The glue head of a plotter runs along a beam, and inductive sensors under the beam mark both ends of its travel. A flag on the head has to reach them. From two M4 threads in the head plate's outer face, 9 mm apart along the travel, the sensors' faces look down from 19.5 mm lower and are centred 60 mm inward, beyond the plate, whose lower edge is 7 mm under the threads. Their range is 4 mm and they are 14 mm wide. After a sensor trips, the head may run on 5 mm to a buffer and 16 mm into it, and the signal must last throughout. Sheet stops on the table pass 40 mm below the threads. Forty a year.

The sensor has to stay covered for 5 + 16 = 21 mm after it trips, so the flag is 22 mm wide along the travel.

Its shape follows from the way round the plate's lower edge. A short upright lies on the plate's outer face, and a foot turns inward under it for 67 mm, which covers the full width of a sensor centred at 60. The foot's upper face runs 2 mm under the sensors, half their range. Its underside is 24.5 mm below the screws, 15.5 mm clear of the stops.

It is S235, since steel gives an inductive sensor its full range. The sheet is 3 mm thick, laser cut and folded once, then zinc plated. Two 4.5 mm holes take the M4 screws; a pair keeps the long foot from turning.

CAD program (build123d, mm):

```python
"""Head flag. Lies on the head plate at x = 0, and reaches under the beam to the limit sensors."""

from build123d import *

RIGHT = (1, 0, 0)
CUT = Mode.SUBTRACT


def about(size, middle=0):
    return middle - size / 2, middle + size / 2


CLEAR = {3: 3.4, 4: 4.5, 5: 5.5, 6: 6.6, 8: 9}
SKIN_T = 1.5
BLOCK_H = 24
Y_GEAR = dict(size=60, pilot=40, circle=52, screw=5, shaft=14, length=35, collar=5, key=(5, 14), end=5, gears=30, adapter=35,
              motor=108, motor_pilot=50, motor_circle=70, motor_screw=4, motor_shaft=14, face=1032)
ROOT_T = 8
Y_FLAG_Y = 65
Y_FLAG_Z = 1050
Y_FLAG_W = 22
Y_FLAG_T = 3
Y_SWITCH_X = 12
SENSE_GAP = 2
Y_FLAG_SCREW_YS = about(9, Y_FLAG_Y)
SWITCH_T = 8
BEAM_Z = Y_GEAR["face"] + ROOT_T
SADDLE_NECK = 16
PLATE_X = -BLOCK_H - SADDLE_NECK
PLATE_T = 8


def on_face(spots, out):
    """Places at these spots, their z pointing out of the face."""
    return [Plane(origin=spot, z_dir=out).location for spot in spots]


def drill(spots, out, d, depth):
    if spots:
        with Locations(*on_face(spots, out)):
            Cylinder(d / 2, depth, align=(Align.CENTER, Align.CENTER, Align.MAX), mode=CUT)


def fold(plane, ends, path, t, r):
    """Sheet with square bends of inner radius r, along the plane's normal. The path follows one face; the metal lies to its left."""
    near = [Vector(p) for p in path]
    normals = [(b - a).normalized().rotate(Axis.Z, 90) * t for a, b in zip(near, near[1:])]
    far = [near[0] + normals[0], *(p + a + b for p, a, b in zip(near[1:], normals, normals[1:])), near[-1] + normals[-1]]
    with BuildSketch(plane.offset(ends[0])) as outline:
        Polygon(*[(p.X, p.Y) for p in near + far[::-1]], align=None)
        for k in range(1, len(near) - 1):
            inner, outer = (far[k], near[k]) if normals[k - 1].cross(normals[k]).Z > 0 else (near[k], far[k])
            fillet(outline.vertices().sort_by_distance(inner)[0], r)
            fillet(outline.vertices().sort_by_distance(outer)[0], r + t)
    extrude(outline.sketch, ends[1] - ends[0], dir=plane.z_dir)


low = BEAM_Z - SKIN_T - SWITCH_T - SENSE_GAP - Y_FLAG_Z
with BuildPart() as flag:
    fold(Plane.ZX, about(Y_FLAG_W), [(6, 0), (low, 0), (low, Y_SWITCH_X + 7 - PLATE_X + PLATE_T)], Y_FLAG_T, Y_FLAG_T)
    drill([(0, y - Y_FLAG_Y, 0) for y in Y_FLAG_SCREW_YS], RIGHT, CLEAR[4], Y_FLAG_T)

result = flag.part
```
